Front and right side of a shaker's housing, 350 x 355 mm outside; 1,000 a year. Datum: the bench under the machine's centre, y to the rear. The wall runs from z = 31 to 111.

- Other housing half: meets this one at y = -137.5 on the left wall and x = 135 on the rear wall.
- Deck: lies on top; M3 screws at x = 151.5, y = 0 and ±110, and at y = -154, x = 0 and ±110.
- Pan: floor at z = 13.5; M5 screws from below at (145.5, ±95).
- Displays: x = 80.5, z = 60 and 83, seen through 36.5 x 12.5 mm windows in a keypad foil.
- Key stems, 3.5 mm: z = 71.5 at x = 11, 115.5 and 140; also x = 140, z = 56 and 87.
- Control board: M3 points at x = 6.5, 116.5 and 154.5, z = 49.5 and 93.5.

The right side needs a hand grip that takes half of 15 kg. Spills are wiped off with 70% ethanol.

This half is 1.2 mm DC01 steel, laser-cut and folded, then welded to the other half and powder-coated. Both seams lie 40 mm behind a corner. They are flat butt joints that can be ground flush, and the front face stays whole.

The top turns in 34 mm as a rim for the deck. On the right the wall folds in 21 mm as the grip, then down as a leg with two feet on the pan. Lifting puts 15 × 9.81 / 2 = 74 N on the grip, or about 37 N on each foot. Each foot is 30 mm long and its screw sits 8 mm from the leg, so it sees 37 × 8 / 7.2 = 41 MPa.

The display openings are 39 x 15 mm, 1.25 mm larger a side than the foil's windows, so their edges stay hidden. The key holes are 8 mm, well clear of the stems. Such thin sheet holds little more than two turns of M3, so rim and board points have 4.2 mm holes for clinched parts.

The model, in build123d:

```python
"""Housing front."""

from build123d import *

MIN = (Align.CENTER, Align.CENTER, Align.MIN)
CLEAR = {3: 3.4, 4: 4.5, 5: 5.5, 6: 6.6}  # screw holes, ISO 273 medium
CLINCH_HOLE = {3: 4.2, 5: 6.4}
STUD_D = 4


def corners(x, y):
    return [(-x, -y), (x, -y), (x, y), (-x, y)]


FOOT_H = 12
PAN_T = 1.5
FLOOR_Z = FOOT_H + PAN_T
BODY_W, BODY_D, BODY_H, BODY_T, BODY_TOP = 350, 355, 80, 1.2, 111
BODY_Z = BODY_TOP - BODY_H
RIM, WELD_BACK = 34, 40  # butt welds behind two corners, ground flush
LEG_X, LEG_L, LEG_FOOT, ARCH_L, ARCH_H = 154, 220, 16, 160, 4  # each side folds in as a hand grip and down as a leg
RELIEF_W, RELIEF_H = 0.6, 3  # a slit at each end of that fold
LEG_SCREWS = corners(145.5, 95)
DECK_SCREWS = [at for n in (-110, 0, 110) for side in (-1, 1) for at in ((side * 151.5, n), (n, side * 154))]
FAN_AT = (-25, 66)
FAN_SCREWS = corners(25, 25)
VENT_W, VENTS = 4, [(side * x, length) for x, length in ((3, 56), (9, 54), (15, 48), (21, 38)) for side in (-1, 1)]
INLET_AT = (-110, 70)
INLET_CUT = (48, 28)
INLET_PITCH = 40
WALL_EARTHS = [(-155, 70), (-155, 50)]
PAD_AT = (80.5, 71.5)
KEYS = [(-69.5, 0), (35, 0), (59.5, 15.5), (59.5, 0), (59.5, -15.5)]  # power, start, up, select, down
STEM_HOLE = 8
WINDOWS = [(0, 11.5), (0, -11.5)]
WINDOW_R = 2
WALL_WINDOW = (39, 15)
CONTROL_HOLES = [(x, y) for x in (-74, 36, 74) for y in (-22, 22)]
POWER_AT = (70, 70)
POWER_HOLES = corners(57, 26)


def section(points, t):
    """Section of a sheet bent at an inside radius of one thickness; its outer corners run anticlockwise."""
    with BuildSketch() as sketch:
        with BuildLine():
            FilletPolyline(points, radius=2 * t)
            offset(amount=t, side=Side.LEFT)
        make_face()
    return sketch.sketch


def front_holes():  # openings under the keypad, in x and z
    with BuildSketch() as sketch, Locations(PAD_AT):
        with Locations(WINDOWS):
            RectangleRounded(*WALL_WINDOW, WINDOW_R)
        with Locations(KEYS):
            Circle(STEM_HOLE / 2)
        with Locations(CONTROL_HOLES):
            Circle(CLINCH_HOLE[3] / 2)
    return sketch.sketch


def rear_holes():  # inlet, earth studs, standoffs and fan, in x and z
    with BuildSketch() as sketch:
        with Locations(INLET_AT):
            RectangleRounded(*INLET_CUT, 1)
            with GridLocations(0, INLET_PITCH, 1, 2):
                Circle(CLINCH_HOLE[3] / 2)
        with Locations(POWER_AT), Locations(POWER_HOLES):
            Circle(CLINCH_HOLE[3] / 2)
        with Locations(WALL_EARTHS):
            Circle(STUD_D / 2)
        with Locations(FAN_AT):
            with Locations(FAN_SCREWS):
                Circle(CLEAR[4] / 2)
            for x, length in VENTS:
                with Locations((x, 0)):
                    SlotOverall(length, VENT_W, rotation=90)
    return sketch.sketch


half = Mode.SUBTRACT

bend, back = 2 * BODY_T, LEG_X - BODY_T
with BuildPart() as part:
    with BuildSketch(Plane.XY.offset(BODY_Z)):
        RectangleRounded(BODY_W, BODY_D, bend)
        offset(amount=-BODY_T, mode=Mode.SUBTRACT)
    extrude(amount=BODY_H - bend)
    for plane, across, along in ((Plane.XZ, BODY_W / 2, BODY_D / 2), (Plane.YZ, BODY_D / 2, BODY_W / 2)):
        with BuildSketch(plane):
            add(section([(across, BODY_Z), (across, BODY_TOP), (across - RIM, BODY_TOP)], BODY_T))
            mirror(about=Plane.YZ)
        extrude(amount=along - bend, both=True)  # the weld that fills each corner's relief is not drawn
    with Locations((0, 0, BODY_Z)):
        Box(BODY_W, LEG_L + 2 * RELIEF_W, RELIEF_H, align=MIN, mode=Mode.SUBTRACT)
    with BuildSketch(Plane.XZ):
        add(section([(LEG_X + 5, BODY_Z), (BODY_W / 2, BODY_Z), (BODY_W / 2, BODY_Z + RELIEF_H)], BODY_T))
        add(section([(LEG_X + 5, BODY_Z + BODY_T), (back, BODY_Z + BODY_T), (back, FLOOR_Z + 5)], BODY_T))
        add(section([(LEG_X - LEG_FOOT, FLOOR_Z), (LEG_X, FLOOR_Z), (LEG_X, FLOOR_Z + 5)], BODY_T))
        mirror(about=Plane.YZ)
    extrude(amount=LEG_L / 2, both=True)
    with Locations((0, 0, FLOOR_Z)):
        Box(BODY_W, ARCH_L, ARCH_H, align=MIN, mode=Mode.SUBTRACT)
        with Locations(LEG_SCREWS):
            Hole(CLINCH_HOLE[5] / 2, BODY_T)
    with Locations((0, 0, BODY_TOP)), Locations(DECK_SCREWS):
        Hole(CLINCH_HOLE[3] / 2, BODY_T)
    extrude(Plane.XZ * front_holes(), BODY_D, mode=Mode.SUBTRACT)
    extrude(Plane.XZ * rear_holes(), -BODY_D, mode=Mode.SUBTRACT)
    with Locations((-WELD_BACK, WELD_BACK)):
        Box(BODY_W, BODY_D, 2 * BODY_TOP, align=MIN, mode=half)

result = part.part
```
